A drone's removable wing ends at its root in one closing rib, which faces the fuselage. Coordinates are y forward and z up from the chord plane, in mm.
- The wing's section there runs from y 158 to −222. It is about 13% thick and nearly flat below. Skins 1 thick are bonded to the rib's edge.
- Tubes bonded through it: 33 outside at (4, 8) and 14 outside at (−140, 5.5).
- Plugs potted into it: 40 x 14 at (−64, 8) and 16 x 8 at (−27, 8).
- An M4 thumb screw from the fuselage side, at (−108, 7), locks the wing and needs a captive thread.
- The inboard face must stay flush.
- One rotor at full thrust twists the wing by 76 N m, which the two tubes take as a pair.
- Outdoor use, repeated fitting.
- 300 a year, alike for both wings.

76 N m over tubes 144 mm apart is about 525 N at each. That load, and a thread that is used at every transport, decide the material: 4 mm aluminium 6061-T6, laser-cut and anodised. At the small tube the bearing pressure is 525 / (14 × 4) = 9.4 MPa.

The outline follows the inside of the skins, less a 0.12 mm glue line, and stops 24 mm short of the trailing edge, where the section gets too thin to be useful. Tube holes are 0.2 mm over size for glue. The plug windows are 0.2 mm over size too, so each plug can be lined up with its partner while it is potted.

A 5.4 mm hole takes a clinch nut, pressed in from the outboard side, which leaves the inboard face flush. Ahead of the main tube nothing passes through, so I cut a window there and keep a rim of 5 mm under the skins.

CAD program (FreeCAD, mm):

```python
"""Wing rib 1, drawn flat: x points forward and y up from the chord plane (the brief's y and z); z runs along the span from the middle of the thickness."""

import math

import FreeCAD as App
import Part
from FreeCAD import Vector

SKIN = 1
BOND = 0.12
DRAFT = math.tan(math.radians(2))
TAB_PLAY = 0.2
EDGE = 1.15  # half the trailing edge's thickness
ROOT_X = 150
WING = {
    "lead": (ROOT_X, 158, -0.093), "trail": (0, -222, 0),  # (x, y there, slope)
    1: (0.19, 0.32, (0.20, 0.80, 0.118, 0.048)),  # aerofoil
    -1: (0.052, 0.62, (0.16, 0.94, 0.045, 0.027)),
    "nose_wall": SKIN, "bond": BOND}
YOKE_Y = (45, -135)
MAIN_SPAR, REAR_SLEEVE = (4, 8, 33, 30, ROOT_X, 870), (-140, 5.5, 14, 12, ROOT_X, 350)
ROOT_RIB_T, METAL_RIB_RIM = 4, 5
STIFFENER_T = 3
POWER_PLUG, SIGNAL_PLUG, PLUG_R = (40, 14, 12, 4), (16, 8, 10, 1), 2.5  # width, height, depth, pin; their corners
ROOT_POWER = (-64, 8)
ROOT_SIGNAL = (-27, 8)
ROOT_LOCK = (-108, 7)
CLINCH = (4, 5.4, 0.9, 7.9, 2)  # the wing lock's clinch nut: thread, shank and its length, body and its height


def smooth(xs, values, x):
    """The value at x on a cubic through the given ones that never overshoots them."""
    rates = [(b - a) / (q - p) for a, b, p, q in zip(values, values[1:], xs, xs[1:])]
    slopes = [rates[0], *(2 * p * q / (p + q) if p * q > 0 else 0 for p, q in zip(rates, rates[1:])), rates[-1]]
    k = max([0] + [i for i in range(len(rates)) if xs[i] <= x])
    step = xs[k + 1] - xs[k]
    t = (x - xs[k]) / step
    return ((1 + 2 * t) * (1 - t) ** 2 * values[k] + t * (1 - t) ** 2 * step * slopes[k]
            + t * t * (3 - 2 * t) * values[k + 1] + t * t * (t - 1) * step * slopes[k + 1])


def spline(points):
    curve = Part.BSplineCurve()
    curve.interpolate(Points=points, Parameters=[float(i) for i in range(len(points))])
    return curve.toShape()


def edge_y(panel, edge, x):
    start, y, slope = panel[edge]
    return y + (x - start) * slope


def flank(panel, side, x, inset=0.0, cut=0.0):
    """The upper (side 1) or lower (-1) flank at x as (y, z): the trailing edge less cut, the end of the straight, then the nose."""
    slope, straight, (handle, crest, height, nose) = panel[side]
    trail = edge_y(panel, "trail", x)
    chord = edge_y(panel, "lead", x) - trail
    poles = [Vector(u * chord, EDGE + slope * u * chord, 0) for u in (straight, straight + handle)]
    poles += [Vector(crest * chord, height * chord, 0), Vector(chord * (1 - DRAFT * nose), nose * chord, 0), Vector(chord, 0, 0)]
    bezier = Part.BezierCurve()
    bezier.setPoles(poles)
    curve = bezier.toShape()
    spots = [(Vector(cut, EDGE + slope * cut, 0), Vector(1, slope, 0))]
    spots += [(curve.valueAt(t), curve.tangentAt(t)) for t in (math.sin(k * math.pi / 30) * 0.5 + k / 30 for k in range(16))]
    points = [p + Vector(way.y, -way.x, 0).normalize() * inset for p, way in spots]
    return [(trail + p.x, side * p.y) for p in points[:-1]] + [(trail + points[-1].x, 0)]


def foil(panel, x, inset=0.0, cut=0.0):
    """The closed aerofoil across x, inset under the skin and cut short at the trailing edge."""
    upper, lower = ([Vector(y, z, 0) for y, z in flank(panel, side, x, inset, cut)] for side in (1, -1))
    return Part.Wire([Part.makeLine(upper[0], upper[1]), spline(upper[1:]), spline(lower[:0:-1]), Part.makeLine(lower[1], lower[0]),
                      Part.makeLine(lower[0], upper[0])])


def rib_outline(panel, x, thickness):
    """A rib's shape in (y, z): the aerofoil under the skins, cut short 24 before the trailing edge."""
    return Part.Face(foil(panel, x + thickness / 2, panel["nose_wall"] + panel["bond"], cut=24))


def circle(y, z, radius):
    return Part.Face(Part.Wire(Part.makeCircle(radius, Vector(y, z, 0))))


def rounded_polygon(corners, radius):
    """A convex polygon with its corners rounded."""
    arcs = []
    for i, (y, z) in enumerate(corners):
        corner = Vector(y, z, 0)
        back = (Vector(*corners[i - 1], 0) - corner).normalize()
        ahead = (Vector(*corners[(i + 1) % len(corners)], 0) - corner).normalize()
        half = back.getAngle(ahead) / 2
        reach = radius / math.tan(half)
        middle = corner + (back + ahead).normalize() * (radius / math.sin(half) - radius)
        arcs.append((corner + back * reach, middle, corner + ahead * reach))
    edges = []
    for i, arc in enumerate(arcs):
        edges += [Part.makeLine(arcs[i - 1][2], arc[0]), Part.Arc(*arc).toShape()]
    return Part.Face(Part.Wire(edges))


def root_fittings(lock_d):
    """Windows for the plugs, and the lock screw's hole, in a root rib."""
    holes = []
    for (y, z), plug in ((ROOT_POWER, POWER_PLUG), (ROOT_SIGNAL, SIGNAL_PLUG)):
        w, h = (plug[0] + TAB_PLAY) / 2, (plug[1] + TAB_PLAY) / 2
        holes.append(rounded_polygon([(y - w, z - h), (y + w, z - h), (y + w, z + h), (y - w, z + h)], PLUG_R))
    holes.append(circle(*ROOT_LOCK, lock_d / 2))
    return holes


def wing_room(x, y):
    """The heights under the wing's upper skin and over its lower one, at the shallower face of a stiffener."""
    def height(side, at):
        ys, zs = zip(*flank(WING, side, x, SKIN + BOND))
        return smooth(ys, zs, at) if at > ys[1] else smooth(ys[:2], zs[:2], at)

    upper, lower = ([height(side, y + way * STIFFENER_T / 2) for way in (-1, 1)] for side in (1, -1))
    return min(upper), max(lower)


def rib_light(x, rear, front):
    """A lightening window in a metal rib, between these two y."""
    (top, bottom), (nose_top, nose_bottom) = wing_room(x, rear), wing_room(x, front)
    return rounded_polygon([(rear, bottom + METAL_RIB_RIM), (front, nose_bottom + METAL_RIB_RIM),
                            (front, nose_top - METAL_RIB_RIM), (rear, top - METAL_RIB_RIM)], 4)


x, thickness = ROOT_X + ROOT_RIB_T / 2, ROOT_RIB_T
lead = edge_y(WING, "lead", x)

outline = rib_outline(WING, x, thickness)
rib = outline.extrude(Vector(0, 0, thickness / 2)).fuse(outline.extrude(Vector(0, 0, -thickness / 2))).removeSplitter()

windows = root_fittings(CLINCH[1])
for y, z, d, *_ in (MAIN_SPAR, REAR_SLEEVE):
    windows.append(circle(y, z, d / 2 + 0.1))
windows.append(rib_light(x, YOKE_Y[0] - 16, lead - 24))

result = rib.cut([w.translated(Vector(0, 0, -thickness / 2)).extrude(Vector(0, 0, thickness)) for w in windows])
Part.show(result)
```
